Heavy battery units are lowered onto one another by hand, and four pins on each lid must guide them and then carry them. Take the lid's top face as zero.

- Lid: 1.2 thick, hole 6.6. Directly below it is a steel post, tapped M6, 10 deep.
- Unit above: a blind sleeve, bore 9, opening to 10.4 at its mouth and 27 deep. Its foot is 16 across and must come to rest 2.5 above the lid.
- The electrical contacts first meet when the unit is still 13.3 above its seat. It must be guided at full diameter for at least 5 before that.

Up to 127 kg stands on four pins; on an uneven floor two may take it all, 620 N each. Outdoor air reaches them. Yearly need: 240,000, twelve to a product.

At 240,000 a year I head the pin from C10C wire, roll its thread and plate it with zinc. Turning it from bar would waste the metal round the stem.

The stem is 8 in diameter, which leaves 0.5 a side in the sleeve. It stands 26 above its seat. The last 5 taper to 4 across, so the pin still finds a sleeve mouth that is 3 off. The other 21 have the full diameter and, past the bevel of the sleeve's mouth, guide for 7 before the contacts meet.

A hexagon, 13 across flats and 2.5 high, is both the spanner's grip and the seat for the foot. Outside the sleeve's mouth it offers about 61 mm2, so 620 N presses with 10 MPa. Below it a neck of 4.7 passes the lid, so that the thread ends short of the hexagon and the pin clamps the lid to the post. The M6 thread reaches 7.8 into the post.

CAD program (OpenSCAD, mm):

```openscad
// Locating pin. M6; the next unit stands on the hexagon.

$fn = 96;

SHEET = 1.2;
LID_DROP = 8;
PIN_D = 8;
PIN_L = 26;
PIN_FLATS = 13;
FOOT_DROP = 5.5;
PIN_COLLAR = LID_DROP - FOOT_DROP;
PIN_END = -9;
PIN_NECK = -SHEET;
PIN_NECK_D = 4.7;

module hexagon(flats) {
    circle(d = flats / cos(30), $fn = 6);
}

// z = 0 under the hexagon.
module pin_profile(shank) {
    tip = PIN_COLLAR + PIN_L;
    r = PIN_D / 2;
    neck = PIN_NECK_D / 2;
    step = PIN_COLLAR / 2;  // inside the hexagon
    polygon([
        [0, PIN_END],
        [shank - 0.5, PIN_END],
        [shank, PIN_END + 0.5],
        [shank, PIN_NECK],
        [neck, PIN_NECK],  // thread relief
        [neck, step],
        [r, step],
        [r, tip - 5],
        [r / 2, tip],
        [0, tip]
    ]);
}

module pin() {
    rotate_extrude() pin_profile(3);
    linear_extrude(PIN_COLLAR) hexagon(PIN_FLATS);
}

pin();
```
